- Seals the lead where it leaves a servo's case, and keeps a tug on the lead away from the solder joints.
- Measure heights from the case joint, depths inward from the wall's outer face.
- Notch in the 1.25 mm wall: 6.4 mm wide at the joint, 4.0 mm high, sides leaning in by 3 degrees. It is open at the joint until the cover closes it.
- Cover: a tongue 0.8 mm high stands behind the wall, at depths 1.28 to 1.98.
- A sealing cord runs along the joint across the notch, in a space 0.48 mm high and 0.7 mm wide in front of that tongue.
- Lead: three bonded cores, each 1.4 mm, side by side, centred 2.3 mm up.
- Splashes, grease, -20 to 60 C, repeated bending of the lead.
- One per servo, 200,000 a year.

A tug has to end in the case wall, so the block has a groove for the wall and a thick flange inside. That flange is 1.8 mm thick and laps the notch by 1.2 mm. At the bottom there is no wall, so the flange hooks behind the cover's tongue instead. The outer flange only covers the gap and is 0.9 mm thick.

I mould it in nitrile rubber, which stands the gears' grease. The neck is 0.4 mm larger than the notch in width and height, and closing the cover squeezes it tight. A small step under the neck lets the sealing cord run through without a break.

The hole follows the ribbon: three 1.2 mm bores joined by a slit, so each 1.4 mm core is gripped round most of its girth. Outside, a tapered nose 3 mm long spreads the bend of the lead, which would otherwise fold at the wall.

The model, in build123d:

```python
"""Grommet. Grooved rubber block round the lead, which runs along Y. Origin: on the lead, in the outer face of the wall."""

from build123d import *

LOW_SEAM = 4.2
SEAM_STEP = 0.15  # the notched wall stands this far proud of the cover at the joint
WALL = 1.1
SHUT_OFF = 3.0
REGISTER_PLAY = 0.03
TONGUE_H = 0.8
TONGUE_T = 0.7
TONGUE_INSET = WALL + REGISTER_PLAY
GROOVE_W = 0.7
GROOVE_H = 0.48
LEAD_D = 1.4
LEAD_Z = 6.5
NOTCH_W, NOTCH_H = 6.4, 4.0
GROMMET_FLANGE, GROMMET_LIP, GROMMET_NOSE = 0.9, 0.7, 3.0
ANCHOR_T, ANCHOR_LIP = 1.8, 1.2  # the grommet's inner flange, which takes the pull of the lead
GROMMET_SQUEEZE, GROMMET_BORE, GROMMET_SLIT = 0.4, 1.2, 0.5  # the neck's oversize, and the bores that grip the cores
GROMMET_NECK = WALL + SEAM_STEP


def lead_way():
    """The grommet's hole, which follows the three bonded cores."""
    with BuildSketch() as way:
        with GridLocations(LEAD_D, 0, 3, 1):
            Circle(GROMMET_BORE / 2)
        Rectangle(2 * LEAD_D, GROMMET_SLIT)
    return way.sketch


seam, top, back = LOW_SEAM - LEAD_Z, LOW_SEAM + NOTCH_H - LEAD_Z, -GROMMET_NECK - ANCHOR_T
across = lambda y: Plane.XZ.offset(-y)
from_below = (Align.CENTER, Align.MIN, Align.MIN)
with BuildPart() as grommet:
    with BuildSketch(across(-GROMMET_NECK)):
        with Locations((0, seam)):
            Trapezoid(NOTCH_W + GROMMET_SQUEEZE, NOTCH_H + GROMMET_SQUEEZE, 90 - SHUT_OFF, align=from_below[:2])
    extrude(amount=-GROMMET_NECK)
    for y, thickness, lip, bottom in ((back, ANCHOR_T, ANCHOR_LIP, seam + TONGUE_H - ANCHOR_LIP), (0, GROMMET_FLANGE, GROMMET_LIP, seam)):
        with BuildSketch(across(y)):
            with Locations((0, bottom)):
                RectangleRounded(NOTCH_W + 2 * lip, top + lip - bottom, 0.5, align=from_below[:2])
        extrude(amount=-thickness)
    with BuildSketch(across(GROMMET_FLANGE)):
        RectangleRounded(NOTCH_W + 0.4, NOTCH_H, 1.2)
    extrude(amount=-GROMMET_NOSE, taper=8)
    extrude(across(back) * lead_way(), back - GROMMET_FLANGE - GROMMET_NOSE, mode=Mode.SUBTRACT)

    # The inner flange hooks behind the bottom cover's tongue, and the lower case seal runs through under the neck
    hook = TONGUE_INSET + TONGUE_T - WALL
    with Locations((0, -GROMMET_NECK - hook, seam + TONGUE_H - ANCHOR_LIP)):
        Box(2 * NOTCH_W, hook, ANCHOR_LIP, align=from_below, mode=Mode.SUBTRACT)
    with Locations((0, -GROMMET_NECK, seam)):
        Box(2 * NOTCH_W, WALL - TONGUE_INSET + GROOVE_W, GROOVE_H, align=from_below, mode=Mode.SUBTRACT)

result = grommet.part
```
